A racing quadcopter needs two upright guards, 19 mm apart, to hold its camera and protect its boards: 10,000 a year. Sizes are (x, height) from the base's top face at the board centre, with x toward the tail.

- Base: 3 mm thick, slots 4.5 x 2.3 mm centred at x = -26.3 and 21.4.
- Cross members: M3 threads at (-28.5, 3), (-16, 29.2) and (23, 3).
- Camera: M2 side threads at (-29, 19.8). It tilts, is clamped by hand, and its lens sweeps an 11 mm radius forward and up.
- Tail circuit board: a tab 1 mm thick and 4.4 mm high, centred at (22.5, 11.5).
- Boards and leads pass through the guard's plane. Keep clear x ±18.8 to height 6, ±17.5 to 9, ±14 to 20.5, and ±11 to 22.6.

Propeller tips pass close outside, so keep it thin. Each guard takes 22.5 N, up or down, on its top edge. It works outdoors, in dry weather, and must be cheap to replace.

The boards are wider than the gap between the guards, so each guard has to be an arch over them. I rout it from 2 mm phenolic laminate: flat, cheap and thin beside the propellers. A symmetrical thickness lets one piece serve both sides.

The arch thins toward the rear. At x = 6 it is 3.1 mm deep, and as a straight beam between the legs it sees 22.5 x 30.2 x 13.3/43.5 = 208 N mm, or about 65 MPa. That is worth a test.

The front edge curves round the camera pivot and stays just ahead of the lens. The pivot hole sits in a 5.6 mm lug on a 3 mm bridge, with windows above and below, so the screw can draw the lug against the camera.

Two tabs, 4.2 mm long, fill the base's thickness. Their tips are chamfered 0.3 mm to find the slots, and notches beside them let the shoulders seat flat. The tail board's slot is 5.2 x 1.1 mm, so its round ends clear the tab's corners.

CAD program (build123d, mm):

```python
"""Side plate, drawn flat: x is the brief's x, and y is the brief's height + 5 mm, for y = 0 lies 2 mm under the base."""

import math
from build123d import *

M2_CLEAR = 2.2
M3_CLEAR = 3.2
CAP_HEAD_H = 2
PLATE_T = 3
PLATE_Z = CAP_HEAD_H  # the craft stands on the heads of its motor screws
DECK = PLATE_Z + PLATE_T
CORNER_R = 0.6
RELIEF_D = 1.2
SIDE_T = 2
TAB_L, FRONT_LEG_X, REAR_LEG_X = 4.2, -24.2, 19.3
BACK = [(-31, DECK), (-40, 21.5), (-31.3, 36.4), (-12.5, 37.8), (16.3, 28.9), (27.8, 16.9), (25.4, DECK)]
ARCH = [(FRONT_LEG_X, 10), (-21.7, 23.5), (-15.9, 29.4), (12.5, 27.4), (20.2, 14.8), (REAR_LEG_X, 8)]
EYE = [(-27.5, 10.8), (-36.3, 20.5), (-32, 32.5), (-21.8, 34.5)]
BACK_HEADING, EYE_HEADING = 132, 148
PIVOT, LUG_D = (-29, 24.8), 5.6
BRIDGE_W, BRIDGE_ANGLE, BRIDGE_DROP = 3, 28, 0.5
BLOCK = 6
NOSE_BLOCK_X = -28.5
TAIL_BLOCK_X = 23
BLOCK_Z = DECK + BLOCK / 2
TOP_BAR = (-16, 34.2)
CAGE_HOLES = [(NOSE_BLOCK_X, BLOCK_Z), TOP_BAR, (TAIL_BLOCK_X, BLOCK_Z)]
TAIL_BOARD = (22, 16.5)
TAIL_BOARD_T = 1
TAIL_TAB_H = 4.4
TAIL_SLOT_W = TAIL_BOARD_T + 0.1
TAIL_SLOT_L = TAIL_TAB_H + 0.8


def heading(degrees):
    return Vector(math.cos(math.radians(degrees)), math.sin(math.radians(degrees)))


def arcs(points, degrees):
    """A smooth chain of arcs through the points, which starts at that heading."""
    way, chain = heading(degrees), []
    for start, end in zip(points, points[1:]):
        chain.append(Edge.make_tangent_arc(start, way, end))
        way = chain[-1] % 1
    return chain


def corner(sketch, place):
    return sketch.vertices().sort_by_distance((*place, 0))[0]


def side_outline():
    front, rear = FRONT_LEG_X - TAB_L, REAR_LEG_X + TAB_L
    with BuildSketch(mode=Mode.PRIVATE) as outline:
        with BuildLine():
            add(arcs(BACK, BACK_HEADING))
            Polyline(BACK[-1], (rear, DECK), (rear, PLATE_Z), (REAR_LEG_X, PLATE_Z), ARCH[-1])
            add(arcs(ARCH, 90))
            Polyline(ARCH[0], (FRONT_LEG_X, PLATE_Z), (front, PLATE_Z), (front, DECK), BACK[0])
        make_face()
        fillet(corner(outline, ARCH[-1]), 3)
        chamfer(outline.vertices().group_by(Axis.Y)[0], 0.3)  # leads the tabs into their slots
        with Locations((front - RELIEF_D / 2, DECK), (rear + RELIEF_D / 2, DECK)):
            Circle(RELIEF_D / 2, mode=Mode.SUBTRACT)  # the shoulders seat flat on the deck
    return outline.sketch


def side_windows():
    with BuildSketch(mode=Mode.PRIVATE) as windows:
        with BuildLine():
            add(arcs(EYE, EYE_HEADING))
            Line(EYE[-1], EYE[0])
        make_face()
        with Locations((PIVOT[0], PIVOT[1] - BRIDGE_DROP)):
            Rectangle(30, BRIDGE_W, rotation=BRIDGE_ANGLE, mode=Mode.SUBTRACT)
        with Locations(PIVOT):
            Circle(LUG_D / 2, mode=Mode.SUBTRACT)
        fillet([v for v in windows.vertices() if all((Vector(v) - Vector(p)).length > 0.01 for p in EYE[1:-1])], CORNER_R)
        with Locations((TAIL_BOARD[0] + TAIL_BOARD_T / 2, TAIL_BOARD[1])):
            SlotOverall(TAIL_SLOT_L, TAIL_SLOT_W, rotation=90)  # for the tail board's tab
    return windows.sketch


with BuildPart() as side:
    extrude(side_outline(), amount=SIDE_T, dir=(0, 0, 1))
    extrude(side_windows(), amount=SIDE_T, both=True, mode=Mode.SUBTRACT)
    with Locations(*CAGE_HOLES):
        Hole(M3_CLEAR / 2)
    with Locations(PIVOT):
        Hole(M2_CLEAR / 2)

result = side.part
```
